Covering the gears of a clear blue micro servo, this part guides the output and carries mounting ears; sizes in mm, x from mid-length, z up from its seam. The output at x=−5.35 has a 4.9 journal carrying 70 N, a shoulder at z=8.95, a spline starting at z=11 and a 22° wide lug, radius 3.5 to 4.75, top z=9.75, which faces −x and must stop after 90° each way; its wheels reach radius 5.03 up to z=2.25 and 4.84 up to z=8.85, while a 1.2 pin at x=0.67, tip z=10.2, brings 40 N, a wheel of radius 4.8 up to z=4.45 and a pinion of 1.9 up to z=8.95. It sits on a 23 by 12.2 body with 1.05 pegs at x=±8.45, y=±4.48 and 1.0 screws at x=±10.1, y=±4.75 reaching z=4.6, and its ears take 2.0 screws 28 apart beside a 23.5 by 13 cut-out; make 300,000 a year.

The output bearing and the pin's upper socket set the last gear mesh, so both belong in one piece and on one side of the mould. Injection moulded polycarbonate gives the clear blue and a tough thread for the screws.

A round tower of 6.08 mm radius, nearly as wide as the case, leaves a wall of about 1 mm round the wheels. A smaller lobe covers the pinion. The bore is 4.98 mm, which leaves the journal 0.08 mm of play. The collar round it ends at z 9.1, 0.15 mm above the shoulder, and takes a pull on the output.

Two stops beside the collar meet the lug after 90° each way. The pin's socket has 0.03 mm of slip, so the case lifts off and leaves the pin behind.

The ears are 2.4 mm thick and hollowed from below to about 1.05 mm. Corner bosses with 0.85 mm pilot holes take the screws and bear on the pegs.

The part in FreeCAD (millimetres):

```python
"""Top case. Gear cover with tower, lobe and mounting tabs; z = 0 is its seam."""

import math

import FreeCAD as App
import Part
from FreeCAD import Vector

WALL = 1.05
DRAFT = 0.5
CORNER_R, EDGE_R, INSIDE_R, FLOOR_R = 0.6, 0.3, 0.4, 0.3
COVER_H = 5.4
MIDDLE_H = 10.8
TOP_L, TOP_W, TOP_H = 22.9, 12.2, 6.7
TOWER_R = TOP_W / 2 - 0.02  # all but flush with the side walls
WAIST_R, TOWER_H = 1.0, 11.0
LOBE_R = 3.25
TAB_BLEND_R, TOWER_BLEND_R = 0.3, 0.2
PANEL_X, PANEL_L, PANEL_W, PANEL_R, PANEL_DEPTH = 7.25, 6.1, 9.3, 0.6, 0.1
DECK_Z = COVER_H + MIDDLE_H
PLAY = 0.1  # on the diameter of pegs and pockets
JOURNAL_PLAY = 0.08  # on the diameter of the output's bearing, where both sides are moulded and the nylon swells
END_PLAY = 0.15  # over each stack of gears, with room for the nylon to swell
LEAD_IN = 0.15
TAB_SPAN, TAB_T, TAB_EDGE_R = 32.5, 2.4, 0.2
TAB_PITCH, TAB_HOLE_D, TAB_SLOT_W = 28.0, 2.6, 1.2
TAB_RIB_W = 3.0
MARK_D, MARK_H = 2.1, 0.05
TAB_MARK_X, TAB_MARK_Y = 13.4, 3.55
ROOF_MARK_X, ROOF_MARK_Y = 8.1, 2.6
LOBE_MARK_D, LOBE_MARK_Y, TOWER_MARK_D, TOWER_MARK_Y = 1.6, 3.9, 1.1, 4.05
SCREW_X, SCREW_Y = 10.1, 4.75
PILOT_D = 0.85
PILOT_DEPTH = 5.3
TOP_BOSS_R = 1.1
STAGES = [(9, 45, 0.2), (9, 39, 0.25), (9, 31, 0.3), (7, 23, 0.4)]
SHIFTS = [0.4, 0.45, 0.6, 0.3]  # each pinion is shifted out and its wheel in
ADDENDA = [(0.95, 1.0), (0.9, 1.05), (0.82, 1.1), (0.96, 0.91)]  # of pinion and wheel at each stage, in modules
CENTRE_PLAYS = [0.04, 0.02, 0.02, 0.02]  # most at the first stage, whose plain nylon swells most
CENTRES = [m * (z1 + z2) / 2 + play for (z1, z2, m), play in zip(STAGES, CENTRE_PLAYS)]
OUTPUT_X = -5.35
PIN_X = OUTPUT_X + CENTRES[3]
FIRST_FACE, SECOND_FACE, THIRD_FACE, OUTPUT_FACE = 0.7, 1.2, 2.0, 4.2
PAD_H = 0.15
WHEEL_GAP = 0.2
SHOULDER_H = 0.1
FIRST_Z = DECK_Z + PAD_H
SECOND_Z = FIRST_Z + FIRST_FACE + WHEEL_GAP
THIRD_Z = SECOND_Z + SECOND_FACE + WHEEL_GAP
OUTPUT_Z = THIRD_Z + THIRD_FACE + WHEEL_GAP
COLLAR_Z = OUTPUT_Z + OUTPUT_FACE + SHOULDER_H + END_PLAY
PIN_D, PIN_L, PIN_DEPTH, PIN_BOSS_D = 1.2, 12.0, 1.8, 2.6
PIN_Z = DECK_Z - PIN_DEPTH
PIN_SLIP, PIN_HEADROOM = 0.03, 0.2  # in the upper socket, so that the top case lifts off and leaves the pin standing
TIP_ROOM = 0.15
SPLINE_D = 4.9
COLLAR_D = 6.8
LUG_ANGLE = 22
STOP_TRAVEL = 180
STOP_ANGLE = 25


def corners(x, y):
    return [(i * x, j * y) for i in (-1, 1) for j in (-1, 1)]


def tip_radii(stage):
    """Of the pinion and of the wheel."""
    (pinion, wheel, module), (pinion_addendum, wheel_addendum) = STAGES[stage], ADDENDA[stage]
    return module * (pinion / 2 + SHIFTS[stage] + pinion_addendum), module * (wheel / 2 - SHIFTS[stage] + wheel_addendum)


# An outline is a list of arcs (x, y, radius), anticlockwise, each joined to the next by their common tangent.
# The radius is negative where the outline is hollow.


def side(hypotenuse, other):
    return math.sqrt(hypotenuse ** 2 - other ** 2)


def rounded_outline(length, width, radius):
    x, y = length / 2 - radius, width / 2 - radius
    return [(x, -y, radius), (x, y, radius), (-x, y, radius), (-x, -y, radius)]


def tower_outline(wall, waist):
    tower_r, lobe_r = TOWER_R - wall, LOBE_R - wall
    span = PIN_X - OUTPUT_X
    x = (span ** 2 + (tower_r + waist) ** 2 - (lobe_r + waist) ** 2) / (2 * span)
    y = side(tower_r + waist, x)
    return [(PIN_X, 0, lobe_r), (OUTPUT_X + x, y, -waist), (OUTPUT_X, 0, tower_r), (OUTPUT_X + x, -y, -waist)]


def room_outline(length, width, boss_r, relief_r):
    """The inside of a case piece, with a screw boss in each corner."""
    r = INSIDE_R
    x, y = length / 2 - WALL, width / 2 - WALL
    boss_x = SCREW_X - side(boss_r + r, SCREW_Y - (y - r))
    boss_y = SCREW_Y - side(boss_r + r, SCREW_X - (x - r))
    relief_x = side(relief_r + r, y + r)
    relief_y = side(relief_r + r, x + r + OUTPUT_X)
    upper = [
        (x - r, boss_y, r),
        (SCREW_X, SCREW_Y, -boss_r),
        (boss_x, y - r, r),
        (OUTPUT_X + relief_x, y + r, -r),
        (OUTPUT_X, 0, relief_r),
        (OUTPUT_X - relief_x, y + r, -r),
        (-boss_x, y - r, r),
        (-SCREW_X, SCREW_Y, -boss_r),
        (-(x - r), boss_y, r),
        (-(x + r), relief_y, -r),
    ]
    return upper + [(OUTPUT_X, 0, relief_r)] + [(px, -py, pr) for px, py, pr in reversed(upper)]


def outline_wire(outline, inset, z):
    """The outline at height z, moved inwards by inset."""
    normals = []
    for (x0, y0, r0), (x1, y1, r1) in zip(outline, outline[1:] + outline[:1]):
        ratio = (r0 - r1) / math.hypot(x1 - x0, y1 - y0)
        if abs(ratio) > 1 - 1e-12:  # the arcs touch
            ratio = round(ratio)
        normals.append(math.atan2(y1 - y0, x1 - x0) - math.acos(ratio))
    arcs = []
    for i, (x, y, r) in enumerate(outline):
        start = normals[i - 1]
        sweep = (normals[i] - start) % (2 * math.pi)
        if r < 0:
            sweep -= 2 * math.pi
        angles = (start, start + sweep / 2, start + sweep)
        arcs.append([Vector(x + (r - inset) * math.cos(a), y + (r - inset) * math.sin(a), z) for a in angles])
    edges = []
    for arc, following in zip(arcs, arcs[1:] + arcs[:1]):
        edges.append(Part.Arc(*arc).toShape())
        if arc[2].distanceToPoint(following[0]) > 1e-6:
            edges.append(Part.LineSegment(arc[2], following[0]).toShape())
    return Part.Wire(edges)


def socket(d, depth, lead_in):
    """An eight-sided hole up from z = 0. Its flats centre a round pin, and give where the moulding comes out small."""
    corner_r = d / 2 / math.cos(math.pi / 8)
    angles = [(i + 0.5) * math.pi / 4 for i in range(8)]
    points = [Vector(corner_r * math.cos(a), corner_r * math.sin(a), 0) for a in angles]
    hole = Part.Face(Part.makePolygon(points + points[:1])).extrude(Vector(0, 0, depth))
    return hole.fuse(Part.makeCone(d / 2 + lead_in, d / 2 - lead_in, 2 * lead_in))


def drafted(outline, height, end_radius=0.0):
    """The outline drawn up by height, narrowing by the mould's draft, with its far edges rounded."""
    inset = height * math.tan(math.radians(DRAFT))
    prism = Part.makeLoft([outline_wire(outline, 0, 0), outline_wire(outline, inset, height)], True, True)
    if end_radius:
        prism = prism.makeFillet(end_radius, [e for e in prism.Edges if e.CenterOfMass.z > height - 1e-4])
    return prism


def blend(outline, z, radius, length, width):
    """The fillet at the foot of a drafted wall that rises from a flat of that length and width at height z."""
    foot = drafted(outline, z + 2 * radius)
    foot = foot.fuse(Part.makeBox(2 * length, 2 * width, z, Vector(-length, -width, 0))).removeSplitter()
    root = [
        e for e in foot.Edges
        if abs(e.CenterOfMass.z - z) < 1e-4 and abs(e.CenterOfMass.x) < 0.9 * length and abs(e.CenterOfMass.y) < 0.9 * width
    ]
    foot = foot.makeFillet(radius, root)
    return foot.common(Part.makeBox(length, width, 3 * radius, Vector(-length / 2, -width / 2, z - radius)))


roof, tower_roof, collar = TOP_H - WALL, TOWER_H - WALL, COLLAR_Z - DECK_Z
plan = rounded_outline(TOP_L, TOP_W, CORNER_R)
case = drafted(plan, TOP_H, EDGE_R)
case = case.fuse(drafted(tower_outline(0, WAIST_R), TOWER_H, EDGE_R)).removeSplitter()

# Tabs, each with a hole that a slot opens to the tip
hole_x, slot_y = TAB_PITCH / 2, TAB_SLOT_W / 2 + EDGE_R
mouth_x = hole_x + side(TAB_HOLE_D / 2 + EDGE_R, slot_y)
tip_x = TAB_SPAN / 2 - EDGE_R
corner_x, corner_y = TAB_SPAN / 2 - CORNER_R, TOP_W / 2 - CORNER_R
tab = [
    (corner_x, -corner_y, CORNER_R),
    (tip_x, -slot_y, EDGE_R),
    (mouth_x, -slot_y, EDGE_R),
    (hole_x, 0, -TAB_HOLE_D / 2),
    (mouth_x, slot_y, EDGE_R),
    (tip_x, slot_y, EDGE_R),
    (corner_x, corner_y, CORNER_R),
]
tabs = tab + [(-x, -y, r) for x, y, r in tab]
case = case.fuse(drafted(tabs, TAB_T, TAB_EDGE_R)).removeSplitter()

# Blends at the roots of the tabs and round the foot of the tower
case = case.fuse(blend(plan, TAB_T, TAB_BLEND_R, TAB_PITCH - TAB_HOLE_D - PLAY, TOP_W - 2 * (TAB_EDGE_R + PLAY))).removeSplitter()
case = case.fuse(blend(tower_outline(0, WAIST_R), TOP_H, TOWER_BLEND_R, TOP_L - 2 * (EDGE_R + PLAY), TOP_W - 2 * (EDGE_R + PLAY))).removeSplitter()

# Sunk panel in the roof over the motor
panel = Part.Face(outline_wire(rounded_outline(PANEL_L, PANEL_W, PANEL_R), 0, TOP_H)).extrude(Vector(0, 0, -PANEL_DEPTH))
case = case.cut(panel.translated(Vector(PANEL_X, 0, 0)))

# Gear room, eased round the second wheel
case = case.cut(drafted(room_outline(TOP_L, TOP_W, TOP_BOSS_R, tip_radii(1)[1] + TIP_ROOM), roof, FLOOR_R)).removeSplitter()
case = case.cut(drafted(tower_outline(WALL, WAIST_R), tower_roof, FLOOR_R)).removeSplitter()

# Thrust collar, the two hard stops and the boss over the gear pin
output = Vector(OUTPUT_X, 0, collar)
pin = Vector(PIN_X, 0, collar)
up = Vector(0, 0, 1)
thrust = Part.makeCylinder(COLLAR_D / 2, tower_roof - collar, output)
for way in (-1, 1):
    middle = 180 + way * (STOP_TRAVEL + LUG_ANGLE + STOP_ANGLE) / 2
    stop = Part.makeCylinder(TOWER_R - WALL / 2, tower_roof - collar, output, up, STOP_ANGLE)
    thrust = thrust.fuse(stop.rotated(output, up, middle - STOP_ANGLE / 2))
thrust = thrust.removeSplitter()
case = case.fuse(thrust).removeSplitter()
case = case.fuse(Part.makeCylinder(PIN_BOSS_D / 2, tower_roof - collar, pin)).removeSplitter()

# Output bearing and the blind socket of the gear pin
bearing_r = (SPLINE_D + JOURNAL_PLAY) / 2
case = case.cut(Part.makeCylinder(bearing_r, TOWER_H - collar, output))
case = case.cut(Part.makeCone(bearing_r + LEAD_IN, bearing_r, LEAD_IN, output))
case = case.cut(socket(PIN_D + PIN_SLIP, PIN_Z + PIN_L + PIN_HEADROOM - COLLAR_Z, LEAD_IN).translated(pin))

# Pilot holes of the case screws
for x, y in corners(SCREW_X, SCREW_Y):
    case = case.cut(Part.makeCylinder(PILOT_D / 2, PILOT_DEPTH, Vector(x, y, 0)))
    case = case.cut(Part.makeCone(PILOT_D / 2 + LEAD_IN, PILOT_D / 2, LEAD_IN, Vector(x, y, 0)))

# Two pockets under each tab
near_x, far_x = TOP_L / 2 + PLAY + INSIDE_R, TAB_SPAN / 2 - WALL - INSIDE_R
near_y, far_y = TAB_RIB_W / 2 + INSIDE_R, TOP_W / 2 - WALL - INSIDE_R
ring_r = TAB_HOLE_D / 2 + WALL
pocket = drafted([
    (near_x, near_y, INSIDE_R),
    (hole_x - side(ring_r + INSIDE_R, near_y), near_y, INSIDE_R),
    (hole_x, 0, -ring_r),
    (far_x, side(ring_r + INSIDE_R, far_x - hole_x), INSIDE_R),
    (far_x, far_y, INSIDE_R),
    (near_x, far_y, INSIDE_R),
], TAB_T - WALL, FLOOR_R)
pockets = [pocket, pocket.mirror(Vector(0, 0, 0), Vector(1, 0, 0))]
pockets += [p.mirror(Vector(0, 0, 0), Vector(0, 1, 0)) for p in pockets]
for p in pockets:
    case = case.cut(p)

# Ejector pads under the tabs and the roof; those under the tower's roof are sunk, since the stop lug passes there
pads = [Part.makeCylinder(MARK_D / 2, MARK_H, Vector(x, y, TAB_T - WALL - MARK_H)) for x, y in corners(TAB_MARK_X, TAB_MARK_Y)]
for way in (-1, 1):
    pads.append(Part.makeCylinder(MARK_D / 2, MARK_H, Vector(ROOF_MARK_X, way * ROOF_MARK_Y, roof - MARK_H)))
    pads.append(Part.makeCylinder(LOBE_MARK_D / 2, MARK_H, Vector(PIN_X, way * LOBE_MARK_Y, roof - MARK_H)))
for pad in pads:
    case = case.fuse(pad)
for way in (-1, 1):
    case = case.cut(Part.makeCylinder(TOWER_MARK_D / 2, MARK_H, Vector(OUTPUT_X, way * TOWER_MARK_Y, tower_roof)))

result = case.removeSplitter()
Part.show(result)
```
